Between the robot's tray and deck runs an open gap for its laser scanners. Two identical walls, one turned by 180 degrees, close off the inside.

Origin: the core's centre on the tray's top. The deck is at z = 100.

- This half runs from a seam at (-208, 222) round the nose end to a seam at (208, -222). Its outer faces lie at x = ±208 and y = -277.
- Two posts stand outside x = -208 at y = ±120, each with an M4 thread at z = 50 facing inward.
- Tray slots of 24 × 3 mm lie at x = -50 and 90, y = -276.25.
- A scanner's axis stands at (-207, -257), its back turned 45 degrees toward the centre. Its bracket reaches 70 mm behind the axis. Two 12 mm plugs, 22 mm apart and 26 mm up, need a way in.

The posts carry the deck; the wall carries only itself. 800 a year.

A wall that carries nothing but itself can be thin: 1.5 mm DC01, laser-cut, folded and powder-coated. It is 99.5 mm high, so 0.5 mm stays free under the deck and no load reaches it.

Three bends make the whole half: two of 45 degrees form a slant across the scanner's corner, and one of 90 degrees makes the short return to the far seam. The slant starts 130 mm from the corner both ways. That puts it 77 mm behind the scanner's axis, 7 mm clear of the bracket. A slot of 56 × 26 mm behind the scanner passes both plugs.

Two tabs, 20 mm wide and 3.5 mm deep, drop into the tray's slots and locate the end wall without screws. Two 4.5 mm holes take the screws into the posts from inside. Each seam keeps a 1.5 mm gap, so the halves never fight each other.

CAD program (CadQuery, mm):

```python
"""Core wall. Half of the black core: a side, the slant behind a scanner, an end, and a return to the seam."""

import math

import cadquery as cq

SEAM = 1.5
CORE_HALF, CORE_LONG, CORE_MID_Y, CORE_CORNER, CORE_SEAM = 208, 277, -11, 130, 55  # the black core in the scanner gap
SCANNER_AT = [(-207, -268, -45), (207, 246, 135)]
POST_Y = 120
TRAY_Z = 122
TRAY_T = 4
TRAY_TOP = TRAY_Z + TRAY_T
CORE_T, CORE_TABS = 1.5, (-50, 90)
SCANNER_Z = 132
SCANNER_BACK = 40
SCANNER_PLUG_Z = 20
DECK_Z = 226
CLEAR = {3: 3.4, 4: 4.5, 5: 5.5, 6: 6.6, 8: 9}

seam = CORE_LONG - CORE_SEAM
height = DECK_Z - TRAY_TOP - 0.5
miter = CORE_T * math.tan(math.radians(22.5))

# the folded sheet's outer and inner faces
outer = [
    (-CORE_HALF, seam - SEAM / 2),
    (-CORE_HALF, CORE_CORNER - CORE_LONG),
    (CORE_CORNER - CORE_HALF, -CORE_LONG),
    (CORE_HALF, -CORE_LONG),
    (CORE_HALF, -seam - SEAM / 2),
]
inner = [
    (CORE_T - CORE_HALF, seam - SEAM / 2),
    (CORE_T - CORE_HALF, CORE_CORNER - CORE_LONG + miter),
    (CORE_CORNER - CORE_HALF + miter, CORE_T - CORE_LONG),
    (CORE_HALF - CORE_T, CORE_T - CORE_LONG),
    (CORE_HALF - CORE_T, -seam - SEAM / 2),
]
wall = cq.Workplane("XY").polyline(outer + inner[::-1]).close().extrude(height)
for corners, radius in ((outer[1:-1], 2 * CORE_T), (inner[1:-1], CORE_T)):
    for x, y in corners:
        wall = wall.edges(cq.selectors.NearestToPointSelector((x, y, height / 2))).fillet(radius)

# the tabs into the tray
tabs = (
    cq.Workplane("XY", origin=(0, 0, 0.5 - TRAY_T))
    .pushPoints([(x, CORE_T / 2 - CORE_LONG) for x in CORE_TABS])
    .box(20, CORE_T, TRAY_T - 0.5, centered=(True, True, False))
)
wall = wall.union(tabs)

# the scanner's plug
x, y, angle = SCANNER_AT[0]
scanner = cq.Location((x, y - CORE_MID_Y, SCANNER_Z - TRAY_TOP), (0, 0, 1), angle)
plug = scanner * cq.Location((0, SCANNER_BACK, SCANNER_PLUG_Z), (1, 0, 0), -90)
wall = wall.cut(cq.Workplane(cq.Plane(plug)).slot2D(56, 26).extrude(50))

# the posts' screws
screws = (
    cq.Workplane("YZ", origin=(-CORE_HALF, 0, 0))
    .pushPoints([(side * POST_Y, (DECK_Z - TRAY_TOP) / 2) for side in (1, -1)])
    .circle(CLEAR[4] / 2)
    .extrude(CORE_T)
)
wall = wall.cut(screws)

result = wall
```
